- Presses 4P, 6P and 8P plugs in a hand crimper.
- Datum: centreline x = 0, y along the stroke, z = 0 at mid-thickness; positions when shut.
- Ways at x = ±17.3, plates 13.3 mm apart, stroke 4.55 mm.
- Drive pin 4.9 mm at y = 27.1. Handle arms flank it beyond z = ±2.56, up to y = 33.
- Stops: fixed faces at y = 50.9, x = -6.7 and 8.7, 5.5 mm wide. Open stop: toes at y = 14.45, beyond x = ±15.5.
- Carries a 3 mm contact comb on the rear (seat y = 40, 3 mm pins at (±9, 45.3)) and a front punch (M3 at (1, 46.6), 3 mm pin at (1, 39.4)).
- Presses strain reliefs up to y = 58.4 through openings 5.8, 7.8 and 9.85 mm wide at x = 14.3, -13.3 and 1. Plug noses are at z = -6.65; the 8P window is 7.9 to 10.1 mm behind.
- Load 2,650 N, up to 14.3 mm off centre.
- 50,000 a year.

An off-centre plug tries to cock the ram, so guided length comes first. The body is 13.2 mm thick, but it must end at y = 34 to clear the arms. Below that a 4.6 mm skirt runs between the arms to y = 19, giving about 30 mm of guidance. At 34.55 mm wide the ram has 0.05 mm of play, which tilts a plug 14.3 mm off centre by only 0.02 mm.

The skirt also carries the drive pin: 2650 / (4.9 × 4.6) = 118 MPa in bearing. Its foot lands on the toes when open.

The relief punches, pads and skirt would be slow to mill, so I investment cast the ram in 42CrMo4, drill and harden it, and grind the sliding and stop faces. The punches are 5, 7 and 9.05 mm wide, 0.4 mm clear on each side. The 8P tip is centred 9 mm behind the nose. A 3.1 mm deep rear step seats the comb, and two 4.4 mm pads meet the stops.

The part in FreeCAD (millimetres):

```python
"""Ram. With stock: the casting, before it is drilled and ground."""

import math

import FreeCAD as App
import Part
from FreeCAD import Vector

GAP = 13.3
DRIVE_HOLE = 5
PLAY = 0.1
CAVITIES = [(-13.3, 9.8, 6, 6.3, 3.4), (1, 11.85, 8, 6.3, 3.4), (14.3, 7.8, 4, 5.2, 2.8)]
X8 = CAVITIES[1][0]
MOUTH_Y = 53.9
LEDGE = 1
FINGER_END = 50.9
WIRE_RELIEF = 9
DRIVE_Y = 27.1
WAY, WAY_PLAY, RAM_TOP, PUNCH_TOP = 17.3, 0.05, 50.6, 58.4
RAM_W = 2 * WAY - WAY_PLAY
RAM_T = GAP - PLAY
SHOULDER, RAM_FOOT, STOP_PAD, SKIRT_Y, SKIRT_T = 36.5, 34, 4.4, 19, 4.6  # the skirt guides the ram against side loads
COMB = 3
COMB_SEAT = 40
COMB_PINS = [(9, 45.3), (-9, 45.3)]
SEAT_Z = COMB - RAM_T / 2 + PLAY
BLOCK_SCREW = (X8, 46.6)
BLOCK_PIN = (X8, 39.4)
SPRING_PIN = 3


def borne(places, way):
    """Holes that carry the crimp keep their whole play, but all on the unloaded side, so that under load the ram lies as drawn."""
    return [(x, y + way * PLAY / 2) for x, y in places]


def mirrored(corners):
    return [(-x, y, r) for x, y, r in reversed(corners)]


(L6, R6), (L8, R8), (L4, R4) = ((x - w / 2, x + w / 2) for x, w, *_ in CAVITIES)
RAM_HALF = [(9, RAM_FOOT, 2), (13, SHOULDER, 2), (RAM_W / 2, SHOULDER, 0.8), (RAM_W / 2, RAM_TOP, 0.8)]
SKIRT_HALF = [(9, SKIRT_Y + 2.5, 3), (13, SKIRT_Y, 2), (RAM_W / 2, SKIRT_Y, 0.5), (RAM_W / 2, COMB_SEAT - 1, 0)]
FINGERS = [(R6 + L8) / 2, (R8 + L4) / 2]
PUNCH_FOOT = [(RAM_TOP, 5, 0), (RAM_TOP, SEAT_Z, 0), (MOUTH_Y, SEAT_Z, 0.5)]
SHORT_PLUG_PUNCH = [*PUNCH_FOOT, (MOUTH_Y, -1.8, 0.6), (PUNCH_TOP, -1.5, 0.3), (PUNCH_TOP, 0, 0.3), (55, 0.3, 0.6), (55, 2.2, 0.6), (57.8, 2.6, 0.3), (57.8, 5, 0.6)]
WIRE_Z = WIRE_RELIEF - GAP / 2
LONG_PLUG_PUNCH = [*PUNCH_FOOT, (MOUTH_Y, WIRE_Z - 0.9, 0.6), (PUNCH_TOP, WIRE_Z - 0.7, 0.3), (PUNCH_TOP, WIRE_Z + 0.7, 0.3), (MOUTH_Y, WIRE_Z + 0.9, 0.6), (MOUTH_Y, 5, 0.6)]


def prism(corners, thickness):
    """Extrude a closed polyline, centred on the XY plane, each corner (x, y, r) rounded with its own radius."""
    points = [Vector(x, y, -thickness / 2) for x, y, _ in corners]
    edges = []
    ends = []
    for i, (point, (_, _, r)) in enumerate(zip(points, corners)):
        back = (points[i - 1] - point).normalize()
        ahead = (points[(i + 1) % len(points)] - point).normalize()
        half_angle = back.getAngle(ahead) / 2
        setback = r / math.tan(half_angle)
        start = point + back * setback
        end = point + ahead * setback
        if r:
            middle = point + (back + ahead).normalize() * (r / math.sin(half_angle) - r)
            edges.append(Part.Arc(start, middle, end).toShape())
        ends.append((start, end))
    for (_, end), (start, _) in zip(ends, ends[1:] + ends[:1]):
        edges.append(Part.LineSegment(end, start).toShape())
    wire = Part.Wire(Part.sortEdges(edges)[0])
    return Part.Face(wire).extrude(Vector(0, 0, thickness))


def drill(place, diameter):
    x, y = place
    return Part.makeCylinder(diameter / 2, 2 * RAM_T, Vector(x, y, -RAM_T))


RAM_HOLE = borne([(0, DRIVE_Y)], -1)[0]
stock = 0

plates = []
for half, thickness in ((RAM_HALF, RAM_T + 2 * stock), (SKIRT_HALF, SKIRT_T)):
    half = [(x + stock, y, r and r + stock) if x == RAM_W / 2 else (x, y, r) for x, y, r in half]
    plates.append(prism(half + mirrored(half), thickness))
part = plates[0].fuse(plates[1])

# the stops
pad_y = FINGER_END - RAM_TOP + stock
pad_t = RAM_T + 2 * stock
part = part.multiFuse([
    Part.makeBox(STOP_PAD, 2 * pad_y, pad_t, Vector(x - STOP_PAD / 2, RAM_TOP - pad_y, -pad_t / 2))
    for x in FINGERS
])
part = part.cut(
    Part.makeBox(2 * RAM_W, 20, 2 * COMB, Vector(-RAM_W, COMB_SEAT + stock, SEAT_Z - 2 * COMB))
)

# x, y and z of the profile become y, z and x of the ram
upright = App.Rotation(Vector(1, 1, 1), 120)
for x, width, contacts, *_ in CAVITIES:
    punch = prism(
        LONG_PLUG_PUNCH if contacts == 8 else SHORT_PLUG_PUNCH,
        2 * (width / 2 - LEDGE - 0.4),
    )
    punch.Placement = App.Placement(Vector(x, 0, 0), upright)
    part = part.fuse(punch)
for x in (X8 - 2.6, X8, X8 + 2.6):
    part = part.cut(Part.makeBox(1.2, 2, RAM_T, Vector(x - 0.6, PUNCH_TOP - 1, -RAM_T / 2)))

if not stock:
    part = part.cut(drill(RAM_HOLE, DRIVE_HOLE))
    for place in [BLOCK_SCREW, BLOCK_PIN, *COMB_PINS]:
        part = part.cut(drill(place, SPRING_PIN))

result = part.removeSplitter()
Part.show(result)
```
